Each end of a servo's main gear pin, 2 mm across and hardened, needs a firm support in the plastic case. The pin enters 1.7 mm deep or more and brings up to 210 N sideways at stall. The case offers a moulded seat 4.945 ± 0.046 mm across and 1.9 mm deep, closed at the bottom; take the seat's mouth as datum. A gear hub may run against the support's outer face, 0.1 mm above that mouth, on a ring 2.66 mm in outside diameter. The pin is slid in by hand. With two in each servo, 100,000 are needed a year.

Directly in plastic, the pin would press with 210 / (2 × 1.7) = 62 MPa. A metal ring spreads that over a 5 mm width.

It is turned from brass C360, which also makes a good face for a steel hub to run on. The outside is 5 mm over its knurl, 0.055 mm over the seat's middle size and 0.009 to 0.101 mm over its limits, so it presses in. Where the grip is lightest, the knurl helps it hold and the gear hub keeps it from backing out. At 2 mm long it stands 0.1 mm proud, and the hub touches brass rather than plastic.

The bore is 2.01 mm, so the pin slides in by hand with hardly any play. Its lead-in is only 0.15 mm, because a larger one would eat into the hub's track: from 1.155 to 1.33 mm radius, just 0.175 mm is left. The outer edges have 0.3 mm chamfers to start the press fit. Both ends are alike, so it can't be fitted upside down.

The part in CadQuery (millimetres):

```python
"""Pin bush. z = 0 is its inner end, on the seat's floor, 1.9 mm below the seat's mouth."""

import cadquery as cq

MIDDLE_PIN_D = 2
BUSH_D = 5
BUSH_BORE = MIDDLE_PIN_D + 0.01
BUSH_LEAD_IN = 0.15
BUSH_LENGTH = 2
BUSH_CHAMFER = 0.3

# Its outside is knurled, and is drawn smooth
result = (
    cq.Workplane("XY")
    .circle(BUSH_D / 2)
    .circle(BUSH_BORE / 2)
    .extrude(BUSH_LENGTH)
    .edges(cq.selectors.RadiusNthSelector(0))
    .chamfer(BUSH_LEAD_IN)
    .edges(cq.selectors.RadiusNthSelector(-1))
    .chamfer(BUSH_CHAMFER)
)
```
